A drone charges by standing on a dock, whose sprung pins press on two metal contacts in its belly. This part holds those contacts and keeps them electrically apart from each other and from the belly plate.

- Datum: the belly plate's upper face, at the aircraft's centre; y is to the left.
- Contacts at (±8.2, -30), each with a 3 mm shank and a 5 mm head. The heads hang in openings of the 2 mm plate, and bear upward on this part.
- Two M3 screws, which also hold the landing feet, come up through the plate at (±13.5, -45.9). They stand 9 mm above it, and take 4 mm lock nuts.
- The pins can't push harder than the aircraft weighs: 10.5 N in all, at 25.2 V.
- A payload module reaches back to y = -18.
- Indoor use; 300 a year.

PETG insulates, and a flat piece prints without supports. The feet's screws are already there, so the carrier uses them and needs no fasteners of its own.

It is a 3 mm plate, 36 mm wide at the screws and narrowing to 25 mm at its front edge. That edge lies at y = -25.5, 7.5 mm short of the payload. The pins lift the contacts 15.9 mm from the screw line: 10.5 × 15.9 = 167 N mm. Beside the screw holes, where a window also cuts in, about 22 mm of width remains, so the stress is about 5 MPa, low for PETG. At 3 mm the screws still stand 2 mm past their nuts.

The contact holes are 3.2 mm, which leaves 0.1 mm all round for adhesive. The heads are wider than the holes, so the dock's push goes into the carrier and not into the bond. The window, 13 x 10 mm, lies between screws and contacts.

The part in CadQuery (millimetres):

```python
"""Contact carrier."""

import math
import cadquery as cq

corner_x, corner_y = 26, 71
m3_free = 3.4
grille_y = 30
foot_angle = 63.5
foot_span = 28
contact_x = 8.2
contact_shank = 3
carrier_t = 3


def polar(r, angle):
    return r * math.cos(math.radians(angle)), r * math.sin(math.radians(angle))


foot_screw = (corner_x - polar(foot_span, foot_angle)[0], corner_y - polar(foot_span, foot_angle)[1])

x, y = foot_screw
# insulates the charging contacts from the belly plate
carrier = (
    cq.Workplane("XY")
    .polyline([
        (-x - 4.5, -y - 4.5),
        (x + 4.5, -y - 4.5),
        (x + 4.5, -y + 4),
        (contact_x + 4.5, 4.5 - grille_y),
        (-contact_x - 4.5, 4.5 - grille_y),
        (-x - 4.5, -y + 4),
    ])
    .close()
    .extrude(carrier_t)
    .edges("|Z")
    .fillet(4)
)

foot_holes = (
    cq.Workplane("XY")
    .pushPoints([(x, -y), (-x, -y)])
    .circle(m3_free / 2)
    .extrude(carrier_t)
)
contact_holes = (
    cq.Workplane("XY")
    .pushPoints([(contact_x, -grille_y), (-contact_x, -grille_y)])
    .circle(contact_shank / 2 + 0.1)
    .extrude(carrier_t)
)
window = (
    cq.Workplane("XY")
    .center(0, -40)
    .rect(13, 10)
    .extrude(carrier_t)
    .edges("|Z")
    .fillet(3)
)

result = carrier.cut(foot_holes).cut(contact_holes).cut(window)
```
